- Lamps inside a robot's tool head show its state; this part lets their light out all round and keeps dust and splashes out.
- It fills the slot between two flat metal faces, 5.0 mm apart. Both faces run from 61 to 77 mm diameter.
- Eight metal bosses, 5.6 mm across, bridge the slot on a 69 mm circle and set its height. Six stand 60° apart. The other two lie opposite each other, each midway between two of the six.
- The bosses carry all the tool's load.
- Its outside should be flush with the 77 mm head.
- Surroundings: welding light, warm metal, fine spatter; IP54.
- 500 a year.

Since the bosses carry the tool, this ring can be soft and do two jobs at once. Translucent silicone spreads the light and seals, and it stands heat and welding light better than most clear plastics.

It is pressed as a plain ring, 61 mm inside and 76 mm outside. Its free height is 5.7 mm. Closing the slot to 5.0 mm squeezes it by 0.7 mm, or 12%, so it bears on both faces without a separate gasket. The metal still meets at the bosses, and the tool's position does not depend on rubber.

The outside is 1 mm smaller than the head because silicone keeps its volume. Between the bosses, the squeeze pushes a ring of 77 mm about 0.6 mm beyond the metal, and 0.8 mm at mid-height. From 76 mm it swells to about 77 mm there, with its middle some 0.3 mm proud. Beside each boss there is little silicone to swell, and the outside stays up to 0.4 mm short of the metal.

Eight holes of 5.6 mm fit snugly round the bosses and keep the ring from creeping. On the 69 mm circle they leave 1.2 mm of silicone inside them and 0.7 mm outside, so the seal runs unbroken on both sides.

The part in build123d (millimetres):

```python
"""Light ring. Translucent silicone: it seals the head, and carries no load."""

from typing import NamedTuple
from build123d import *

HEAD_BORE = 61
LIGHT_FREE, HEAD_BOSS = 5.7, 5.6  # the ring before it is squeezed; the bosses inside it that carry the tool flange
LIGHT_D = 76  # the ring's outside before it is squeezed; it swells to about the head's 77
HEAD_PCD = 69
HEAD_TURN = 6
SUNK = 0.3
DOWN = (Align.CENTER, Align.CENTER, Align.MAX)


def outline(*corners, plane=Plane.XZ):
    """A face through corners (u, v); a third number chamfers that corner."""
    points = []
    for before, corner, after in zip(corners[-1:] + corners[:-1], corners, corners[1:] + corners[:1]):
        at = Vector(*corner[:2])
        points += [at + (Vector(*to[:2]) - at).normalized() * corner[2] for to in (before, after)] if len(corner) > 2 else [at]
    return plane * Face(Wire.make_polygon(points))


def annulus(bore, d, z0, z1, edge=0):
    """The half section of a plain ring."""
    corners = [(bore / 2, z0), (d / 2, z0), (d / 2, z1), (bore / 2, z1)]
    return outline(*[(*c, edge) if edge and c[0] else c for c in corners])


def axial(pcd, z, count, start=0, down=False):
    """Places on a bolt circle, with z out of the face."""
    return [Rot(0, 0, start + 360 * k / count) * Pos(pcd / 2, 0, z) * Rot(180 * down, 0, 0) for k in range(count)]


class Holes(NamedTuple):
    """A pattern of like holes. Each goes down the z of its place."""

    places: list
    d: float
    depth: float
    tap: float = 0  # pitch
    blind: bool = False
    ream: bool = False
    cbore: tuple = (0, 0)  # diameter, depth
    csink: float = 0

    def seats(self):
        """Where the screws of this pattern bear."""
        return [p * Pos(0, 0, -SUNK if self.csink else -self.cbore[1]) for p in self.places]


def drill(*patterns):
    """Cuts hole patterns from the part that is being built."""
    for h in patterns:
        with Locations(*h.places):
            Cylinder(h.d / 2, h.depth, align=DOWN, mode=Mode.SUBTRACT)
            if h.tap and h.blind:
                Cylinder((h.d - h.tap) / 2, h.depth + 2 * h.tap, align=DOWN, mode=Mode.SUBTRACT)
            if h.cbore[0]:
                Cylinder(h.cbore[0] / 2, h.cbore[1], align=DOWN, mode=Mode.SUBTRACT)
            if h.csink:
                with Locations((0, 0, 0.5)):
                    Cone(h.d / 4, h.csink / 2 + 0.5, h.csink / 2 + 0.5 - h.d / 4, align=DOWN, mode=Mode.SUBTRACT)


def head_screws(z):
    return axial(HEAD_PCD, z, 6, HEAD_TURN)


def head_pins(z, down=False):
    return axial(HEAD_PCD, z, 2, HEAD_TURN + 30, down)


with BuildPart() as ring:
    revolve(annulus(HEAD_BORE, LIGHT_D, 0, LIGHT_FREE), Axis.Z)
    drill(Holes(head_screws(LIGHT_FREE) + head_pins(LIGHT_FREE), HEAD_BOSS, LIGHT_FREE))

result = ring.part
```
